At the front of a robot's forearm a claw spindle comes out through a bearing. We need the piece that closes the tube there and keeps the bearing in.

The tube is 80 × 40 mm outside with 2 mm corners, and its centre is 20 mm above the spindle's axis. An aluminium block fills its end flush and can take threads. The bearing, sealed and 32 mm outside diameter, sits flush in that block. When the claw is driven open, its outer ring pushes forward with up to 2,450 N.

The spindle is 23.5 mm thick where it passes. Its 46 mm flange turns 4 mm ahead of the tube's end. Two flats leave the flange 18.6 mm thick, and the claw's side plates are screwed to them last. Dirt and splashes come from the front. 50 a year.

Only 4 mm lie between the tube and the turning flange, so this is a 3 mm plate with 1 mm of running gap. Nothing may stand proud of it, which means countersunk screws.

The hole is 27 mm. That clears the 23.5 mm spindle by 1.75 mm all round and still overlaps the bearing's 32 mm outer ring by 2.5 mm. Dirt and splashes that come through the gap meet the bearing's own seal. The ring's 2,450 N push has to reach the block close by, so four of the five M3 screws stand round the bearing, 20 to 22 mm from its axis. They take about 610 N each, some 120 MPa. The fifth holds the top end down. The cover goes onto the spindle from behind, before the bearing. With the flange turned upright and the claw's plates still off, the screws go in past its flats, which their 6.7 mm heads clear by 0.8 mm.

The outline is the tube's own, 80 × 40 mm with 2 mm corners, so it covers the joint between tube and block. It is 6061, laser-cut, drilled and black anodised.

The model, in build123d:

```python
"""Forearm end cover: x up, y across, z forward from the tube's end. The spindle's axis is at x = -29, y = 0."""

from collections import namedtuple
from build123d import *

NZ = (0, 0, -1)
PITCH = {3: 0.5, 4: 0.7, 5: 0.8, 6: 1, 8: 1.25, 10: 1.5, 12: 1}  # ISO metric; M12 is the fine thread
CLEARANCE = {3: 3.4, 4: 4.5, 5: 5.5, 6: 6.6, 8: 9}  # ISO 273, medium
SUNK_HEAD = 2.24  # ISO 10642 head, in diameters
Bore = namedtuple("Bore", "kind d at along depth blind pitch", defaults=[None])


def bores(kind, d, points, along, depth, blind=False):
    """Holes from their mouths inward: "clear", "sunk" or "tap" for a screw of size d, "drill" or "ream" of diameter d."""
    return [Bore(kind, d, tuple(p), along, depth, blind) for p in points]


def pitch_of(hole):
    return hole.pitch or PITCH[hole.d]


def downward(kind, d, points, top, depth=None):
    """Holes down from the face at z = top: through to z = 0, or blind if a depth is given."""
    return bores(kind, d, [(x, y, top) for x, y in points], NZ, depth or top, bool(depth))


FOREARM_H = 80
FOREARM_W = 40
FOREARM_WALL = 2
FOREARM_MID = -9
ROLL_Y = -29
END_COVER_T = 3
BEARING_LIP_D = 29
END_COVER_SCREWS = [(24, 0), (-12, 13.5), (-12, -13.5), (-43.5, 14), (-43.5, -14)]
END_COVER_HOLES = downward("sunk", 3, END_COVER_SCREWS, END_COVER_T)


def outline(points, plane=Plane.XY):
    """A closed outline through corners, rounded where a corner has a radius."""
    flat = [p[:2] for p in points]
    area = sum(a[0] * b[1] - a[1] * b[0] for a, b in zip(flat, flat[1:] + flat[:1]))
    with BuildSketch(plane) as sketch:
        Polygon(*(flat if area > 0 else flat[::-1]), align=None)
        for x, y, radius in (p for p in points if len(p) == 3):
            fillet(sketch.vertices().sort_by_distance((x, y, 0))[0], radius)
    return sketch.sketch


def section(points):
    """Half the section (radius, z) of a round piece."""
    return outline(points, Plane.XZ)


def drill_size(hole):
    """The drill that opens a hole, and how deep its full diameter goes."""
    if hole.kind == "tap":
        return round(hole.d - pitch_of(hole) + 0.01, 1), hole.depth + 2 * pitch_of(hole) * hole.blind
    if hole.kind == "ream":
        return (round(round(hole.d, 1) - 0.15, 2) if hole.d <= 13.1 else round(hole.d) - 0.25), hole.depth + hole.blind
    return (hole.d if hole.kind == "drill" else CLEARANCE[hole.d]), hole.depth


def drill(holes):
    """Cuts holes in the piece being built; blind ones end in the drill's point, reamed seats have a lead-in."""
    cutters = []
    for hole in holes:
        core, deep = drill_size(hole)
        r = (hole.d if hole.kind in ("tap", "ream") else core) / 2
        mouth = SUNK_HEAD * hole.d / 2 if hole.kind == "sunk" else r + (0.3 if hole.kind == "ream" else 0)
        points = [(0, 0), (mouth, 0)] + [(r, mouth - r)] * (mouth > r) + [(r, hole.depth)]
        if hole.blind and deep > hole.depth:
            points += [(core / 2, hole.depth), (core / 2, deep)]
        points.append((0, deep + 0.3 * core * hole.blind))
        cutters.append(Plane(hole.at, z_dir=hole.along) * Solid.revolve(section(points).face(), 360, Axis.Z))
    add(cutters, mode=Mode.SUBTRACT)


with BuildPart() as cover:
    with BuildSketch():
        with Locations((FOREARM_MID, 0)):
            RectangleRounded(FOREARM_H, FOREARM_W, FOREARM_WALL)
        with Locations((ROLL_Y, 0)):
            Circle(BEARING_LIP_D / 2 - 1, mode=Mode.SUBTRACT)
    extrude(amount=END_COVER_T)
    drill(END_COVER_HOLES)

result = cover.part
```
